Two slotted light sensors tell a lift's controller when the carriage is at either end of its travel. Each needs something on the carriage to break its beam, and one design should serve both places.

Take the midpoint between the two fixing threads on the carriage's flank as datum. The threads are M3, 6.5 mm deep, one above the other and 10 mm apart. The sensor's slot lies 10.5 mm to one side. It is 5 mm wide, begins 3.4 mm out from the flank and is 8.4 mm deep. At one end of travel the beam must just be cut when it is 10 mm above the datum, at the other when it is 10 mm below. The carriage may overrun by 1.5 mm, and the beam must stay cut. The fitter needs about half a millimetre of adjustment up and down. No load. Dry, clean air. 600 a year.

Nothing loads this part, so 1 mm sheet is enough. In 304 it needs no paint that could flake near a clean chamber. It is laser cut and bent once into an angle.

The height is 20 mm, so the upper edge lies 10 mm above the screws' midpoint and the lower edge 10 mm below. One edge works at each end of travel, which lets the same part serve both sensors. An overrun of 1.5 mm leaves the beam well covered.

The vane stands 8.5 mm out from the flank and reaches 5.1 mm into the slot, 3.3 mm short of its bottom. Being 1 mm thick in a 5 mm slot, it has 2 mm of air on each side. The two screw slots are 3.4 mm wide and allow 0.75 mm of shift up or down. The bend's inside radius is 1 mm, equal to the sheet.

The part in CadQuery (millimetres):

```python
"""Flag.

The carriage's flank is the plane y = 0, with -y outward and z up.
The origin lies in the middle plane of the vane; the midpoint between the two fixing threads is at x = -10.5.
"""

import cadquery as cq

CLEARANCE = {3: 3.4, 4: 4.5, 5: 5.5, 6: 6.6, 8: 9}
FLAG_T, FLAG_H, FLAG_BASE, FLAG_VANE, FLAG_SCREW_X, FLAG_SCREW_PITCH, FLAG_SLOT = 1, 20, 15, 8.5, 10.5, 10, 1.5

half = FLAG_T / 2
part = (
    cq.Workplane("XY")
    .polyline([(half - FLAG_BASE, 0), (half - FLAG_BASE, -FLAG_T), (-half, -FLAG_T), (-half, -FLAG_VANE), (half, -FLAG_VANE), (half, 0)])
    .close()
    .extrude(FLAG_H / 2, both=True)
    .edges(cq.selectors.NearestToPointSelector((-half, -FLAG_T, 0)))
    .fillet(FLAG_T)
    .edges(cq.selectors.NearestToPointSelector((half, 0, 0)))
    .fillet(2 * FLAG_T)
)
slots = (
    cq.Workplane("XZ")
    .pushPoints([(-FLAG_SCREW_X, -FLAG_SCREW_PITCH / 2), (-FLAG_SCREW_X, FLAG_SCREW_PITCH / 2)])
    .slot2D(FLAG_SLOT + CLEARANCE[3], CLEARANCE[3], 90)
    .extrude(FLAG_T)
)

result = part.cut(slots)
```
